Wires and a liquid hose run inside a drone's tubular arm, past openings to its motor controller. Near the arm's root the tube has to be stopped against water and mist.

Requirements:

- Tube bore 41.5 mm.
- From the tube's axis, a wire bundle 12 mm thick lies at x = -7.5 and a hose 10 mm thick at x = 8, both at y = 0.
- Both are already in the tube, with fittings on their ends, when the stopper goes in from the root end.
- The bundle is filled with butyl mastic where the stopper closes round it, so no water creeps in between its wires.
- It is pushed in by hand and held by its own grip.
- The arm folds, so bundle and hose tug lightly at it.
- Pesticide mist, wash water, and summer heat.
- 40,000 a year.

Fitted ends rule out a plain plug with holes, since nothing could be threaded through it. I mould a disc in EPDM, 8 mm thick, with a 12 mm and a 10 mm way. Each has its own 1 mm slit to the edge, both on the same side, so the disc is laid over bundle and hose and then pushed home.

The tube does the closing. The disc is 42.7 mm across at its outer end, 1.2 mm over the bore. That takes π × 1.2 = 3.8 mm off its girth, more than the two slits together, and the surplus squeezes the rubber onto bundle and hose. The leading end is only 0.6 mm over the bore and has a 1.5 mm chamfer, so it starts by hand.

Between the two ways at least 4.2 mm of rubber remains, and about 8 mm outside them, so the slit disc still holds together while it is spread. The slits and ways widen by 1° a side to release from the mould.

The model, in CadQuery:

```python
"""Rear bung."""

from math import atan2, radians, tan
import cadquery as cq

TUBE_D = 45
TUBE_WALL = 1.75
HOSE_D = 10

BUNG_T = 8
TUBE_BORE = TUBE_D - 2 * TUBE_WALL
SLIT = 1
BUNG_WAYS = {-1: [(11, (0, 6))], 1: [(12, (-7.5, 0)), (HOSE_D, (8, 0))]}
end = 1

chamfer = 1.5 * tan(atan2(BUNG_T, 0.3) / 2)
flare = BUNG_T * tan(radians(1))

result = (
    cq.Workplane("XZ")
    .polyline([(0, 0), (TUBE_BORE / 2 + 0.6, 0), (TUBE_BORE / 2 + 0.3, BUNG_T), (0, BUNG_T)])
    .close()
    .revolve(360, (0, 0), (0, 1))
    .edges(">Z")
    .chamfer(chamfer)
)

for d, (x, y) in BUNG_WAYS[end]:
    way = cq.Workplane("XY").center(x, y).circle(d / 2).extrude(BUNG_T, taper=-1)
    slit = (
        cq.Workplane("XY", origin=(x, (y + TUBE_D) / 2, 0))
        .rect(SLIT, TUBE_D - y)
        .workplane(offset=BUNG_T)
        .rect(SLIT + 2 * flare, TUBE_D - y + 2 * flare)
        .loft(ruled=True)
    )
    result = result.cut(way).cut(slit)
```
